- Joins a tow coupling to the rear wall of a tractor, so that a worn coupling can be replaced.
- Datum: the coupling's centre on the rear wall.
- The wall is 19 mm steel with M16 threads 63 mm to each side, 50 above and below. It ends 100 mm above the datum.
- Two jaws, 70 mm wide and 19 thick, are welded on square to the plate, one above the other with a 50 mm gap. Their pin stands 86 mm behind the plate.
- Pull: 4,000 N to the rear, at worst all on the lower jaw.
- A socket must reach all four bolt heads, 24 mm across flats.
- Knocks from cart drawbars; indoors. 40 a year.

If the lower jaw takes everything, 4,000 N acts 34.5 mm below the middle. The bolt rows are 100 mm apart, so each lower bolt carries 1,000 + 690 = 1,690 N, little for an M16.

Between jaw and bolts the plate bends over 28 mm. If only its lower half helps, that is 1,690 x 28 / 4,540 = 10 MPa in 19.05 mm plate. Strength alone would allow less. I keep the jaws' thickness, so all the coupling's plates come from one stock and the welds join equal sections, which limits warping on the face that meets the wall.

The plate is 180 x 150 mm with 10 mm corners. That leaves 25 mm or more from each bolt's centre to the edge. The bolt heads end 14 mm from the jaws' sides, room for the weld and a thin socket. The holes are 17.5 mm. It is laser cut from S235, tumbled, and painted after welding.

CAD program (build123d, mm):

```python
"""Hitch plate."""

from build123d import *

def grid(du, dv, u=0, v=0):
    """Four points, du and dv to each side of (u, v)."""
    return [(u + a * du, v + b * dv) for a in (1, -1) for b in (1, -1)]


HEAVY = 19.05
CLEAR = {3: 3.4, 4: 4.5, 5: 5.5, 6: 6.6, 8: 9, 10: 11, 12: 13.5, 16: 17.5}  # ISO 273 clearance holes
HITCH_PLATE = (180, 150)
HITCH_HOLES = grid(63, 50)


def holes(d, points):
    """Round holes in the open sketch."""
    with Locations(*points):
        Circle(d / 2, mode=Mode.SUBTRACT)


with BuildPart() as part:
    with BuildSketch(Plane.XZ):
        RectangleRounded(*HITCH_PLATE, 10)
        holes(CLEAR[16], HITCH_HOLES)
    extrude(amount=-HEAVY)

result = part.part
```
